Between a pruner's palm handle and its return spring goes a seat that also cushions the end of the squeeze. Datum: centre of the notch floor in the handle, heights measured towards the spring.

- **Notch:** floor 16.5 mm long with R2 corners, end walls splayed 10° each, open at both sides of a 13 mm wide handle. Floor and end walls are drafted 2°, falling away from the handle's middle plane towards each side. The handle's edge stands 3.6 mm above the floor at the tail end, 4.4 in the middle and about 8 at the pivot end; carry that line across.
- **Peg:** on the datum, 5.5 mm in diameter, 9.9 high, with a rounded ring 0.3 proud at height 3.3. The seat must stay on it.
- **Spring:** 13.5 mm outside, 11.1 inside; its closed length of 18.8 is centred on height 10.2. It presses with 5 to 29 N and tilts as the handles swing 40°.
- **Opposite seat:** meets this one at height 10.2. After 0.3 mm of squash the peg must take over.

Oil, sap and frost; 100,000 a year.

Squashing 0.3 mm at every hard squeeze and then recovering is work for an elastomer. I mould the seat in TPU of 60 Shore D, firm enough to guide the spring.

A hollow post rises to 10.2 mm, 0.3 mm above the peg, so it touches first and the metal takes over. It is 10 mm across at the foot and tapers by 4°, which gives it draft and lets the spring tilt. The bore is 5.1 mm for a tight press on the 5.5 mm peg, and a groove inside snaps over the ring.

The spring stands on a 0.8 mm floor in a cup 13.9 mm wide that opens upwards. That cup is wider than the 13 mm handle, so the seat is 15.5 mm wide and stands a little proud at each side. The ends follow the notch's splayed walls, and the rim carries on the handle's outline.

The part in FreeCAD (millimetres):

```python
"""Upper seat."""

from math import cos, radians, sin, tan
import FreeCAD as App
import Part
from FreeCAD import Vector

UPPER = [(6.5, 20, 2.5, 1), (15, 26, 20, 1), (49.5, 37.5, 7, 3.5), (57.5, 22.5, 20, 4.5), (75, 11, 45, 4.5),
         (124.5, 7.5, 150, 4.5), (157, -3, 2.5, 2), (154, -8, 5, 2), (140.5, -14, 7, 2.5), (117.5, -5.5, 100, 3),
         (78, -3.5, 80, 3.5), (37, 13.5, 35, 1.5), (20.5, 6.5, 2.5, 1)]
EDGE_FORM = [(0, 0), (0.3, 0.06), (0.6, 0.17), (0.82, 0.36), (0.95, 0.66), (1, 1)]  # shares of width and rounding
DRAFT = 2
SPRING_AT, SPRING_LEAN = (33.5, 4.7), 8
SPRING_D = 13.5
SPRING_L = 18.8
SEAT_L, SEAT_W, SEAT_T, SEAT_SLOPE, SEAT_R = 16.5, 15.5, 0.8, 10, 2
POST_D, POST_TAPER, PEG_D, PEG_GRIP, PEG_RING = 10, 4, 5.5, 0.4, 0.3
POST_GIVE = 0.3  # each post is squashed so far before the pegs inside meet as the hard stop
SEAT_H = SEAT_T + SPRING_L / 2
PEG_L = SEAT_H - POST_GIVE
UPPER_SEAT = (App.Placement(Vector(*SPRING_AT, 0), App.Rotation(Vector(0, 0, 1), -SPRING_LEAN))
              * App.Placement(Vector(0, 0, 0), App.Rotation(Vector(1, 0, 0), 90))
              * App.Placement(Vector(0, 0, -SEAT_H), App.Rotation()))


def outline(corners, z=0, rounding=0):
    """The wire within the corners at height z, drawn in by a share of each corner's rounding."""
    points, radii = [], []
    for a, b, c in zip(corners[-1:] + corners, corners, corners[1:] + corners[:1]):
        before, corner, after = (Vector(p[0], p[1], z) for p in (a, b, c))
        into, out = (corner - before).normalize(), (after - corner).normalize()
        depth = rounding * b[3]
        points.append(corner + (into + out).cross(Vector(0, 0, depth)) * (1 / (1 + into.dot(out))))
        radii.append(max(b[2] + (depth if into.cross(out).z > 0 else -depth), 0.5))
    points, radii = points[::-1], radii[::-1]

    arcs = []
    for a, b, c, radius in zip(points[-1:] + points, points, points[1:] + points[:1], radii):
        into, out = (b - a).normalize(), (c - b).normalize()
        half_turn = into.getAngle(out) / 2
        reach = radius * tan(half_turn)
        middle = b + (out - into).normalize() * (radius * (1 / cos(half_turn) - 1))
        arcs.append((b - into * reach, middle, b + out * reach))

    edges = []
    last = arcs[-1][2]
    for start, middle, end in arcs:
        edges.append(Part.LineSegment(last, start).toShape())
        edges.append(Part.Arc(start, middle, end).toShape())
        last = end
    return Part.Wire(edges)


def handle_body(corners, half_w):
    """A handle with rounded edges, parted at Z = 0."""
    sections = [outline(corners, half_w * height, share) for height, share in EDGE_FORM]
    half = Part.makeLoft(sections, True, False, False, 8)
    return half.fuse(half.mirror(Vector(0, 0, 0), Vector(0, 0, 1))).removeSplitter()


def notch_section(y):
    """The notch's outline at y, grown by the draft."""
    growth = abs(y) * tan(radians(DRAFT))
    slope = radians(SEAT_SLOPE)
    mouth = SEAT_L + 2 * SEAT_H * tan(slope)
    centre = SEAT_L / 2 - SEAT_R * tan(radians(90 - SEAT_SLOPE) / 2)
    radius = SEAT_R + growth

    right = [Vector(centre + radius * cos(angle), y, SEAT_R - radius * sin(angle))
             for angle in (radians(90), radians(90 + SEAT_SLOPE) / 2, slope)]
    right.append(Vector(mouth / 2 + growth / cos(slope), y, SEAT_H))
    left = [Vector(-p.x, p.y, p.z) for p in right]

    return Part.Wire([
        Part.LineSegment(left[0], right[0]).toShape(),
        Part.Arc(right[0], right[1], right[2]).toShape(),
        Part.LineSegment(right[2], right[3]).toShape(),
        Part.LineSegment(right[3], left[3]).toShape(),
        Part.LineSegment(left[3], left[2]).toShape(),
        Part.Arc(left[2], left[1], left[0]).toShape(),
    ])


def seat_notch(reach=SEAT_W):
    """The notch that a spring seat fills, standing on its floor; it is drafted from the handle's parting."""
    return Part.makeLoft([notch_section(y) for y in (-reach, 0, reach)], True, True)


def peg(diameter=PEG_D, length=PEG_L):
    """The stud that a spring seat is pressed on; its ring keeps the seat there, its tip is the hard stop"""
    ring = Part.makeTorus(diameter / 2 + PEG_RING - 1, 1, Vector(0, 0, PEG_L / 3), Vector(0, 0, 1))
    return Part.makeCylinder(diameter / 2, length + 0.5, Vector(0, 0, -0.5)).fuse(ring)


handle = handle_body(UPPER, half_w=SEAT_W / 2)
handle.Placement = UPPER_SEAT.inverse()
spring_room = Part.makeCone(SPRING_D / 2 + 0.2, SPRING_D / 2 + 1, SEAT_H, Vector(0, 0, SEAT_T))
post_top = POST_D / 2 - SPRING_L / 2 * tan(radians(POST_TAPER))
post = Part.makeCone(POST_D / 2, post_top, SPRING_L / 2, Vector(0, 0, SEAT_T))
post = post.makeFillet(0.5, [e for e in post.Edges if e.BoundBox.ZMin > SEAT_T + 1])

result = (
    handle.common(seat_notch())
    .cut(spring_room)
    .fuse(post)
    .cut(peg(PEG_D - PEG_GRIP, SEAT_H + 1))
    .removeSplitter()
)
Part.show(result)
```
